Two mower blades swing freely at the ends of a spinning carrier, so that they fold back when they hit a stone. Design the pivot on which one blade swings.

- Datum: the carrier's flat underside. The carrier is 8 mm thick there and has a 12.5 mm hole for an M12 bolt.
- The blade lies under it: 5 mm thick, with a 20 mm eye, of wear steel at 450 HB. It needs about 0.3 mm of play above and below, even with the bolt fully tightened.
- At 2,250 rpm the blade pulls outward with 6.3 kN.
- The pivot must also keep the blade from dropping off.
- Blades are changed in the field, so wear should fall on the pivot, not on the blade's eye.
- Grit, wet grass. 100 a year.

The bolt must be tight and the blade loose, so the pivot is a flanged bush that the bolt clamps against the carrier. Its shank is 5.6 mm long: the blade's 5 mm and 0.3 mm of play on each side.

The shank is 19.8 mm in diameter and turns easily in the 20 mm eye. The pull gives 6.3 kN / (19.8 x 5 mm) = 64 MPa of bearing pressure. C45 carries that without hardening, and it is softer than the blade, so the cheap bush wears first.

Below the blade a flange, 36 mm across and 4 mm thick, holds it up. The 12.2 mm bore fits the bolt closely. A sharp lower mouth wouldn't suit the bolt's head, which bears on the flange: the fillet under an M12 head can be 13.7 mm across, 1.5 mm more than the bore, so the head would sit on that fillet and the bolt could work loose or crack there. This mouth therefore has a chamfer of 0.8 mm x 45°, which opens it to 13.8 mm.

It is turned, drilled and parted off from bar, and the flange is faced and the bore's lower mouth chamfered in a second set-up. The finish is blackening, which adds almost nothing to the running diameter.

The model, in CadQuery:

```python
"""Blade bush."""

import cadquery as cq

WEB = 5
BLADE_EYE, BLADE_PLAY = 20, 0.3

BLADE_SEAT = WEB + 2 * BLADE_PLAY
BLADE_BUSH = [(6.1, 0), (BLADE_EYE / 2 - 0.6, 0), (BLADE_EYE / 2 - 0.1, -0.5), (BLADE_EYE / 2 - 0.1, -BLADE_SEAT), (18, -BLADE_SEAT),
              (18, -BLADE_SEAT - 3), (17, -BLADE_SEAT - 4), (6.9, -BLADE_SEAT - 4), (6.1, -BLADE_SEAT - 3.2)]  # the lower mouth clears the fillet under the bolt's head


def make_blade_bush():
    return cq.Workplane("XZ").polyline(BLADE_BUSH).close().revolve(360, (0, 0), (0, 1))


result = make_blade_bush()
```
